This is the upright spindle on which a sweeper's front fork swivels. Heights count from the underside of the fork's 10 mm crown plate, which has a 30.3 mm hole: a 5 mm sprocket, bore 41.2 mm, sits at 20 mm and is held by three M6 screws at 28 mm radius, at 0 and 80 degrees each side of straight ahead; a 35 x 62 x 14 mm ball bearing starts at 34 mm, and a 30 x 55 x 13 mm one at 84 mm, kept down by a 36 mm washer and an M8 screw. The floor is 288 mm below the datum. Estimated loads are 2 kN upward and, with the wheel locked, 1.2 kN of drag at the floor; steering adds 102 Nm through the sprocket, from 33 Nm at the steering wheel and a chain drive of 11 to 34 teeth. We build 300 a year.

The locked wheel governs. Drag at the floor acts 329 mm below the lower bearing's middle and bends the stem there with 395 Nm, which gives 94 MPa in the 35 mm seat. I turn the stem from an S355 billet in two set-ups; the steel welds well to the crown.

From below come a 30 mm pilot for the crown's hole, a 70 mm flange 10 mm thick that rests on the crown, and a 41 mm seat that centres the sprocket. The step from 41 to 35 mm carries the upward load into the lower bearing. Between the bearings the stem is 34.5 mm, so the lower one slides on freely. Both seats have k5 fits.

The top ends at 96.5 mm, 0.5 mm below the upper bearing's face, so the washer clamps the ring and not the stem. The flange is tapped for three M6 screws, each loaded with 102 / 0.028 / 3 = 1210 N by steering. Bearing seats, threads, the sprocket's 41 mm seat and the flange's top are masked for powder coating: the sprocket has only 0.1 mm of play all round, and its screws would work loose on a coat that settles.

The model, in FreeCAD:

```python
"""Fork stem."""

import FreeCAD as App
import Part
from FreeCAD import Vector
from math import cos, radians, sin

CROWN_T = 10
PITCH = 1.25
STEM_L = 96.5
STEM_PCD = 28
END_TAP = 18


def polar(r, angle):
    return r * cos(radians(angle)), r * sin(radians(angle))


STEM_SCREWS = [polar(STEM_PCD, a) for a in (-80, 0, 80)]


def turned(profile, z=0):
    points = [Vector(x, 0, z + h) for x, h in profile]
    face = Part.Face(Part.makePolygon(points + points[:1]))
    return face.revolve(Vector(0, 0, 0), Vector(0, 0, 1), 360)


def blind(d, depth, z):
    """A blind hole down from z, with the run-out that a tap needs and the drill's point."""
    r, end = (d - PITCH) / 2, depth + 3 * PITCH
    return turned([(0, 0), (d / 2, 0), (d / 2, -depth), (r, -depth), (r, -end), (0, -end - 0.6 * r)], z)


STEM = [(0, 0), (15, 0), (15, CROWN_T), (35, CROWN_T), (35, 20), (20.5, 20), (20.5, 34), (17.505, 34), (17.505, 49), (17.25, 49.5), (17.25, 84), (15.005, 84),
        (15.005, STEM_L - 1), (14.5, STEM_L), (0, STEM_L)]

screw_holes = [Part.makeCylinder(6 / 2, 20 - CROWN_T, Vector(x, y, CROWN_T)) for x, y in STEM_SCREWS]

result = turned(STEM).cut(blind(8, END_TAP, STEM_L)).cut(screw_holes)
Part.show(result)
```
